- Sits between a rail block and the bracket at the free end of a moving bridge, and squares the bracket to the rail.
- Datum: centre of the rail block's top.
- Block: 34 wide with ground sides; M4 threads at 26 x 26. Its plastic end caps begin 19.7 from the centre along the rail, stand 1 lower and are 33 wide, 0.5 inside the ground sides.
- Bracket: underside 5 above the block. Its M4 screws pass through to the block with clearance, so they don't locate it.
- The bracket has a close hole and a slot for 4 mm dowels, 32 apart along the rail, on the centre line.
- Load: 100 N down; slow travel.
- 120 a year.

The height between block and bracket fixes the thickness at 5 mm. The load of 100 N is small for a plate that bears on the whole block, so accuracy decides the rest, and the pad is milled from 6061-T6.

Clearance holes can't square anything. A lip 3 mm deep therefore hangs down along one side and lies against the block's ground face; it is 3 mm thick and runs the full 44 mm length. Two reamed 4 mm holes, 32 mm apart, take dowels that carry this direction up into the bracket.

The pad is 40 mm wide, which is the block plus the lip on one side and 3 mm over on the other. Lengthwise it passes over the end caps, which stand 1 mm lower and so carry nothing. Four 4.5 mm holes let the bracket's screws through.

The part in build123d (millimetres):

```python
"""Idler pad. Its lip lies against the rail block's ground side, and two dowels square the bracket to it."""

from build123d import *

UP = (0, 0, 1)
CLEAR = {3: 3.4, 4: 4.5, 5: 5.5, 6: 6.6, 8: 9, 10: 11}
DOWEL = 4  # m6 pins in H7 holes
LEAD_IN = 0.5


def grid(xs, ys):
    return [(x, y) for x in xs for y in ys]


def both(a):
    return (-a, a)


def row(count, pitch, middle=0):
    return [middle + (k - (count - 1) / 2) * pitch for k in range(count)]


BLOCK_HOLES = 26
IDLER_X = 337
IDLER_BLOCK_Y = 478
IDLER_PAD = (40, 44)
IDLER_PAD_T = 5
PAD_LIP = 3
BLOCK_W = 34
IDLER_BLOCK_SCREWS = grid(row(2, BLOCK_HOLES, IDLER_X), row(2, BLOCK_HOLES, IDLER_BLOCK_Y))
PAD_DOWELS = grid([IDLER_X], row(2, 32, IDLER_BLOCK_Y))


def on(spot, way, across=None):
    """A place on a face: its z axis points out of the face."""
    return Location(Plane(origin=spot, x_dir=across, z_dir=way))


def level(spots, z):
    return [(x, y, z) for x, y in spots]


def block(xs, ys, zs, mode=Mode.ADD):
    with Locations((min(xs), min(ys), min(zs))):
        Box(max(xs) - min(xs), max(ys) - min(ys), max(zs) - min(zs), align=Align.MIN, mode=mode)


def drilled(d, spots, way, depth):
    with Locations(*[on(spot, way) for spot in spots]):
        Cylinder(d / 2, depth, align=(Align.CENTER, Align.CENTER, Align.MAX), mode=Mode.SUBTRACT)


def sunk(d, mouth, spots, way):
    with Locations(*[on(spot, way) for spot in spots]):
        Cone(d / 2, mouth / 2, (mouth - d) / 2, align=(Align.CENTER, Align.CENTER, Align.MAX), mode=Mode.SUBTRACT)


def seat(d, spots, way, depth, blind=False):
    """A reamed or bored hole with its lead-in; a blind one is drilled deeper than it is reamed."""
    drilled(d, spots, way, depth)
    if blind:
        drilled(d - 0.2, spots, way, depth + 1)
    sunk(d, d + 2 * LEAD_IN, spots, way)


def moved(spots, x, y):
    """The same places, measured from x, y."""
    return [(a - x, b - y) for a, b in spots]


wide, long = IDLER_PAD
with BuildPart() as pad:
    block(both(wide / 2), both(long / 2), (0, IDLER_PAD_T))
    block((BLOCK_W / 2, wide / 2), both(long / 2), (-PAD_LIP, 0))
    drilled(CLEAR[4], level(moved(IDLER_BLOCK_SCREWS, IDLER_X, IDLER_BLOCK_Y), IDLER_PAD_T), UP, IDLER_PAD_T)
    seat(DOWEL, level(moved(PAD_DOWELS, IDLER_X, IDLER_BLOCK_Y), IDLER_PAD_T), UP, IDLER_PAD_T)

result = pad.part
```
